A pool robot's gear motor turns its front wheel through this small gear, at 120 rpm and 1 N m, and up to 1.9 N m when something jams. It meshes inside a moulded ring of 52 teeth, module 2, pressure angle 20 degrees, profile shift 0.3, with the axes 39 mm apart. The ring's tooth spaces are 0.28 mm wider than nominal at their inboard end, and narrow outward by 0.6 degrees a side. Seen from the tip of the steel output shaft, the ring's teeth run from 18 mm inboard to 8 mm outboard, where the wheel's web begins; the shaft's housing ends 18.7 mm inboard. The shaft is 8 mm across, with two flats 6 mm apart over its last 16.5 mm, and an M4 thread in its end. The gears run open in pool water with grit and no grease. 100,000 a year.

The axes fix the tooth count: 39 mm at module 2 is a difference of 39 teeth, so 13. Acetal runs against the plastic ring without grease and doesn't rust.

The teeth are 18.5 mm wide. A jam loads them with 1.9 / 0.013 = 146 N, about 13 N/mm² at the root. Their flanks taper outward as the ring's spaces do, so the backlash stays near 0.4 mm over the whole width.

The bore needs draft too, and here it does a job: it is 0.1 mm wide at the mouth and tight over the inner two thirds, so the pinion starts by hand and then grips the flats. In a jam each flat bears about 540 N on 2.65 x 10.8 mm, or 19 N/mm² on average and 38 N/mm² at its edge; acetal yields at about 60. A 2.5 mm web closes the outer end, and an M4 screw clamps it to the shaft.

Eight cored holes, 3.2 mm across, leave walls of about 1.9 mm between bore and tooth roots, so that the teeth shrink evenly.

CAD program (build123d, mm):

```python
"""Pinion. Drives the ring gear from the motor. The inner two thirds of its drafted bore grip the output shaft's flats.
z runs outboard from the bore's mouth; the shaft's tip lies at z = 16."""

from math import acos, copysign, cos, degrees, pi, radians, sin, tan
from build123d import *

SEAT_DRAFT = 0.6
MODULE = 2
PINION_TEETH = 13
SHIFT = 0.3
BACKLASH = 0.3
PINION_SEAT = 16
PINION_WEB = 2.5
SHAFT_D, SHAFT_FLATS, PINION_LEAD = 8, 6, 0.1  # the drive pinion's seat, its size across two flats, and the play at the bore's mouth
PINION_CORES = (3.2, 7.6)


def spot(u, v, w, axis):
    return Vector({"z": (u, v, w), "y": (u, w, v), "x": (w, u, v)}[axis])


def polar(r, angle, centre=(0, 0)):
    return centre[0] + r * cos(radians(angle)), centre[1] + r * sin(radians(angle))


def rect(u0, u1, v0, v1, r=0):
    return [(u0, v0, r), (u1, v0, r), (u1, v1, r), (u0, v1, r)]


def corners(sketch):
    """Each corner with its radius and the directions to its two neighbours."""
    at = [Vector(p[0], p[1]) for p in sketch]
    return [(p, sketch[k][2] if len(sketch[k]) > 2 else 0, (at[k - 1] - p).normalized(), (at[(k + 1) % len(at)] - p).normalized())
            for k, p in enumerate(at)]


def grown(sketch, by):
    """The sketch offset outward (inward if negative)."""
    hand = copysign(1, sum(a[0] * b[1] - a[1] * b[0] for a, b in zip(sketch, [*sketch[1:], sketch[0]])))
    out = []
    for p, r, back, on in corners(sketch):
        n1, n2 = Vector(-back.Y, back.X) * hand, Vector(on.Y, -on.X) * hand
        q = p + (n1 + n2) * (by / (1 + n1.dot(n2)))
        out.append((q.X, q.Y, r and max(r + by * copysign(1, hand * on.cross(back).Z), 0.2)))
    return out


def outline(sketch, w=0, axis="z"):
    """The sketch as a closed wire of lines and arcs at level w."""
    ends, edges = [], []
    for p, r, back, on in corners(sketch):
        half = radians(back.get_angle(on)) / 2
        arc = (p + back * (r / tan(half)), p + (back + on).normalized() * (r / sin(half) - r), p + on * (r / tan(half))) if r else (p,)
        ends.append([spot(q.X, q.Y, w, axis) for q in arc])
    for arc, following in zip(ends, [*ends[1:], ends[0]]):
        if len(arc) > 1:
            edges.append(Edge.make_three_point_arc(*arc))
        if (following[0] - arc[-1]).length > 1e-6:
            edges.append(Edge.make_line(arc[-1], following[0]))
    return Wire(edges)


def stack(levels, axis="z"):
    """A ruled loft through (sketch, level) pairs."""
    return Solid.make_loft([outline(sketch, w, axis) for sketch, w in levels], ruled=True)


def pad(sketch, a, b, draft=0, axis="z"):
    """The sketch extruded from level a, where it has its size, to level b; draft narrows it on the way."""
    if draft:
        return stack([(sketch, a), (grown(sketch, -abs(b - a) * tan(radians(draft))), b)], axis)
    return Solid.extrude(Face(outline(sketch, a, axis)), spot(0, 0, b - a, axis))


def turned(sketch, centre=(0, 0), axis="z"):
    """A sketch of (radius, level) revolved about the axis through centre."""
    plane = Plane(spot(*centre, 0, axis), x_dir=spot(cos(1), sin(1), 0, axis), z_dir=spot(cos(1), sin(1), 0, axis).cross(spot(0, 0, 1, axis)))
    return Solid.revolve(plane * Face(outline(sketch)), 360, Axis(spot(*centre, 0, axis), spot(0, 0, 1, axis)))


def peg(d, centre, a, b, draft=0, axis="z"):
    """A round post or hole of diameter d at level a; draft narrows it toward b."""
    return turned([(0, a), (d / 2, a), (d / 2 - abs(b - a) * tan(radians(draft)), b), (0, b)], centre, axis)


def cut(*shapes):
    add(list(shapes), mode=Mode.SUBTRACT)


def lean(length, draft=SEAT_DRAFT):
    return length * tan(radians(draft))


def gear_outline(teeth, root, tip, fat, z):
    """Involute teeth of 20 degrees, one of them on +x; fat is added to each flank."""
    pitch = MODULE * teeth / 2
    base = pitch * cos(radians(20))

    def involute(r):
        a = acos(min(base / r, 1))
        return tan(a) - a

    half = (MODULE * (pi / 4 + SHIFT * tan(radians(20))) + fat) / pitch + involute(pitch)
    flank = [(r, degrees(half - involute(r))) for r in (root + (tip - root) * k / 5 for k in range(6))]
    edges = []
    for k in range(teeth):
        mid, step = 360 * k / teeth, 360 / teeth
        up, down = ([Vector(*polar(r, mid + way * a), z) for r, a in flank] for way in (-1, 1))
        edges += [Edge.make_spline(up, parameters=list(range(6))), Edge.make_line(up[-1], down[-1]),
                  Edge.make_spline(down[::-1], parameters=list(range(6))),
                  Edge.make_line(down[0], Vector(*polar(root, mid + step - flank[0][1]), z))]
    return Wire(edges)


def gear(teeth, root, tip, fat, a, b):
    """A drafted gear that has its size at level a."""
    less = lean(abs(b - a))
    return Solid.make_loft([gear_outline(teeth, root, tip, fat, a), gear_outline(teeth, root - less, tip - less, fat - less, b)], ruled=True)


def flatted(d, flats, a, b, draft=0):
    """A round with two flats, which look along x."""
    return peg(d, (0, 0), a, b, draft) & pad(rect(-flats / 2, flats / 2, -d, d), a, b, draft)


seat = (SHAFT_D, SHAFT_FLATS)
cores = PINION_CORES

(d, flats), (core_d, core_r) = seat, cores
pitch, high = MODULE * PINION_TEETH / 2, PINION_SEAT + PINION_WEB
with BuildPart() as pinion:
    add(gear(PINION_TEETH, pitch - MODULE * (1.25 - SHIFT), pitch + MODULE * (1 + SHIFT), -BACKLASH / 4, 0, high))
    cut(flatted(d + PINION_LEAD, flats + PINION_LEAD, 0, PINION_SEAT, 0.55), peg(4.4, (0, 0), 0, high + 1), peg(d + 2.1, (0, 0), -0.5, 0.6, 45))
    cut(*(peg(core_d, polar(core_r, 45 * k + 22.5), -1, PINION_SEAT, SEAT_DRAFT) for k in range(8)))

result = pinion.part
```
